The simulator cabin stands on two long members under its floor. This is the one on the door side; it runs fore and aft. Positions are along y, on its centre line.

- Two round pads rise from the moving platform at y = −260 and 140. They are 34 mm across with a coned top and an M12 thread down the middle. The cabin is lowered onto them blind and bolted from above. Their height will be cut to suit you.
- A 15 mm wooden floor lies on top, held by M8 screws at y = −510, 280 and 620.
- The seat's M8 screws go through that floor at y = −320 and 40.
- Two steel rings are welded across at y = −463 and 220.
- Height available: 70 mm, from the cabin's shell below to the floor; about 60 at the ends, where the shell curves up.

Worst case: a 120 kg person stands right over y = 620. We build 12 cabins a year.

A closed section suits this part: flat on top for the floor, and able to swallow the pads from below. I saw it from 50.8 mm square steel tube with a 3.2 mm wall, 1,200 mm long, which leaves 30 to 40 mm beyond the end screws.

At each pad the lower wall has a 34.9 mm hole. The cone finds it, and the pad's top then meets the underside of the upper wall. A bolt through a 13.5 mm hole clamps that wall to the pad, so the tube isn't crushed.

These holes make the weakest section. A person at y = 620 stands 480 mm beyond the front pad: 1,177 N × 0.48 m = 565 N m. With both holes out, the modulus is about 4,340 mm³, so 130 MPa, against a yield of 235 for S235.

The wall is thin for an M8 thread, and no spanner gets inside. Five 11 mm holes on top therefore take rivet nuts.

The model, in build123d:

```python
"""Door rail."""

from build123d import *

TUBE = 50.8
TUBE_WALL = 3.2
SEAT_Y = -90
RAIL_X = 280
CABIN_BOLTS = [(-RAIL_X, -260), (-RAIL_X, 140), (RAIL_X, -380), (RAIL_X, 340)]  # where the rails cross the platform's beams
RAIL_Y = (-540, 660)
RAIL_HOLE_D = 34.925
RIVET_NUT_D = 11
SEAT_BOLTS = [(x, y) for x in (-RAIL_X, RAIL_X) for y in (-230, 130)]
FLOOR_BOLTS = [(x, y) for x in (-RAIL_X, RAIL_X) for y in (-510, 280, 620)]
CLEAR = {3: 3.4, 4: 4.5, 5: 5.5, 6: 6.6, 8: 9, 10: 11, 12: 13.5, 16: 17, 20: 21}


def square_tube(side, wall):
    with BuildSketch() as section:
        RectangleRounded(side, side, 1.5 * wall)
        RectangleRounded(side - 2 * wall, side - 2 * wall, 0.5 * wall, mode=Mode.SUBTRACT)
    return section.sketch


def rail_nuts():
    """Where floor and seat are screwed to a rail, on its upper face."""
    return [(0, y) for y in sorted({y for _, y in FLOOR_BOLTS} | {SEAT_Y + y for _, y in SEAT_BOLTS})]


side = -1

with BuildPart() as tube:
    extrude(Plane.XZ.offset(-RAIL_Y[1]) * square_tube(TUBE, TUBE_WALL), amount=RAIL_Y[1] - RAIL_Y[0])
    pads = [(0, y) for x, y in CABIN_BOLTS if x * side > 0]
    with Locations((0, 0, TUBE / 2)):
        with Locations(*rail_nuts()):
            Hole(RIVET_NUT_D / 2, TUBE_WALL)
        with Locations(*pads):
            Hole(CLEAR[12] / 2, TUBE_WALL)
    with Locations((0, 0, -TUBE / 2)), Locations(*pads):
        Hole(RAIL_HOLE_D / 2, TUBE_WALL)

result = tube.part
```
